- The right skirt of a toy tank has three slanted openings in its sloping shoulder. This piece fills them from inside and looks like three vents in a contrasting colour.
- Datum: the front inner corner of the first opening, seen from above; x runs rearward, y outward.
- Each opening has corners at (0, 0), (4.5, 7), (11.9, 7) and (7.5, 0) mm. The others follow at 14 and 28 mm.
- The skin is ABS, about 1.3 mm thick, and falls 34 degrees outward.
- A wheel turns below, nearly 10 mm under the skin at the openings' outer edge.
- It carries no load, but a finger must not push it out or reach through.
- One per toy, 100,000 a year.

Three loose vents would mean three pieces to place, so I join them on one plate behind the skin. The plate is 43.9 by 11 mm in plan and follows the 34 degree slope. It overlaps the openings by 1.5 to 2.5 mm all round. That gives a band for cement, and a finger can't push the piece inward without breaking the bond.

On the plate stand three frames with 1 mm walls. They are 0.1 mm smaller than the openings on each side and end about 0.1 mm below the outer skin, so no edge stands proud. Inside each frame the plate stays closed, which keeps fingers from the wheel and still reads as a recess.

The plate is about 1.15 mm thick and leaves most of the room above the wheel free. ABS moulded in its own colour needs no paint and bonds to the ABS skirt with solvent cement. All faces draw vertically.

The part in CadQuery (millimetres):

```python
"""Vent insert right, drawn where it sits in the tank: x forward, y left, z up. The brief's datum corner lies at x = -60.5, y = -74."""

import cadquery as cq

WALL = 1.4
LENS_FLANGE = 1.2
STRIP_Y, SKIRT_Y = 69.3, 86
SKIRT_TOP, SKIRT_SHOULDER = 79.1, 68
VENT_PLAN = [(-60.5, 74), (-65, 81), (-72.4, 81), (-68, 74)]
VENT_PITCH, VENTS = 14, 3


def shoulder_z(y, inset):
    """Height of the left skirt's sloping shoulder, lowered for an inset."""
    drop = 1.15 * inset
    return SKIRT_TOP - drop + (SKIRT_SHOULDER - SKIRT_TOP) * (y - STRIP_Y) / (SKIRT_Y - STRIP_Y)


def shoulder_layer(x0, x1, y0, y1, upper, lower):
    """A layer under the skirt's shoulder, between two insets."""
    return (
        cq.Workplane("YZ", origin=(x0, 0, 0))
        .moveTo(y0, shoulder_z(y0, lower))
        .lineTo(y1, shoulder_z(y1, lower))
        .lineTo(y1, shoulder_z(y1, upper))
        .lineTo(y0, shoulder_z(y0, upper))
        .close()
        .extrude(x1 - x0)
    )


def vent_prism(by):
    """The first vent's outline, moved inward and drawn up through the shoulder."""
    return cq.Workplane("XY", origin=(0, 0, 60)).polyline(VENT_PLAN).close().offset2D(-by).extrude(25)


def make_vent_insert_left():
    """Three open frames on a plate that lies under the skirt's shoulder."""
    first, last_x = VENT_PLAN, VENT_PLAN[2][0] - (VENTS - 1) * VENT_PITCH
    plate = (last_x - 1.5, first[0][0] + 2.5, first[0][1] - 2, first[1][1] + 2)
    body = shoulder_layer(*plate, WALL, WALL + LENS_FLANGE)
    frame = vent_prism(0.1).cut(vent_prism(1.1)).intersect(shoulder_layer(*plate, 0.1, WALL))
    for k in range(VENTS):
        body = body.union(frame.translate((-k * VENT_PITCH, 0, 0)))
    return body


result = make_vent_insert_left().mirror("XZ")
```
